Fog leaves our robot through four level arms set in a round hub, 110 mm across, on top of a mast. Design one arm; all four are alike. Datum: mast axis. The hub's pocket starts 34 mm from it, is 49.4 mm wide there, widening to 51.1 at the hub's edge, and 27.2 high, and its sides follow an arc of radius 350 that passes through the axis. The arm is bonded in. A flat lid, 2 mm thick, will be bonded on top to close it. Fog should come out at least 240 mm from the axis, slowly, and nothing may reach beyond a 580 mm circle. Someone will hang a hand on the end: 30 N downward. Condensed disinfectant runs inside. The yearly number is 480.

At 480 a year a small mould pays, and an open trough needs only a simple two-part one. I mould it in ABS, which cements to a lid of the same plastic and bonds into the hub.

The trough keeps to the pocket's 350 mm arc, so the part inside the hub and the part outside are one smooth duct. It ends about 262 mm from the axis; its far corner reaches 277 mm, inside the circle. The width grows from 49 to 68 mm toward the outlet, which slows the fog.

Walls and floor are 2 mm and the trough is 25 mm high, 27 with its lid. Each wall leans 0.4 mm over its height to leave the mould. Both ends are open. On a level floor with nothing to hold it back, condensed disinfectant would drip from the outlet, so a sill 4 mm high and 2 mm thick crosses the floor there, and the liquid runs back through the hub into the mast. It leans like the walls. That leaves an opening of 64 × 19 mm, still larger than the 45 × 23 mm at the root.

Closed by the lid, it is a box beam. At the hub's edge 30 N × 207 mm = 6.2 N m gives about 2 MPa, so the bond in the hub, 21 mm long, is what to test.

The part in build123d (millimetres):

```python
"""Arm."""

import math
from build123d import *

ARM_R = 350
ARM_ROOT = 5.5
ARM_TIP = 44
ARM_W = (49, 68)
ARM_H = 27
ARM_T = 2
SILL_H = 4  # over the floor, across the outlet; it sends condensed liquid back to the hub
SILL_T = 2


def on_arm(angle, out):
    """A point beside the arm's middle line, which leaves the mast toward -y and curves toward +x."""
    a = math.radians(angle)
    return ARM_R - (ARM_R + out) * math.cos(a), -(ARM_R + out) * math.sin(a)


def arm_plan(grow=0.0, start=ARM_ROOT, end=ARM_TIP):
    """The arm from above, widening toward its outlet."""
    angles = (start, (start + end) / 2, end)
    halves = [(ARM_W[0] + (ARM_W[1] - ARM_W[0]) * (a - ARM_ROOT) / (ARM_TIP - ARM_ROOT)) / 2 + grow for a in angles]
    outer, inner = ([on_arm(a, s * h) for a, h in zip(angles, halves)] for s in (1, -1))
    with BuildSketch() as plan:
        with BuildLine():
            ThreePointArc(*outer)
            Line(outer[2], inner[2])
            ThreePointArc(*inner[::-1])
            Line(inner[0], outer[0])
        make_face()
    return plan.sketch


ARM_DRAFT = 0.4  # on each wall, over its height


def arm_body(wall=0.0, past=0.0):
    """The arm's trough as a solid, or the room inside a wall, which runs past its ends and rim."""
    with BuildPart(mode=Mode.PRIVATE) as body:
        for z, grow in ((wall, -ARM_DRAFT), (ARM_H - ARM_T + past, 0)):
            short = -grow / ARM_R * 180 / math.pi
            with BuildSketch(Plane.XY.offset(z)):
                add(arm_plan(grow - wall, ARM_ROOT - past + short, ARM_TIP + past - short))
        loft(ruled=True)
    return body.part


def arm_room():
    """The room in the trough, less the sill, which leans like the walls."""
    with BuildPart(mode=Mode.PRIVATE) as room:
        add(arm_body(ARM_T, 0.2))
        for z in (0, ARM_T + SILL_H):
            back = SILL_T + ARM_DRAFT * (1 - z / (ARM_H - ARM_T))
            with BuildSketch(Plane.XY.offset(z)):
                add(arm_plan(0, ARM_TIP - back / ARM_R * 180 / math.pi, ARM_TIP + 1))
        loft(ruled=True, mode=Mode.SUBTRACT)
    return room.part


with BuildPart() as trough:
    add(arm_body())
    add(arm_room(), mode=Mode.SUBTRACT)

result = trough.part
```
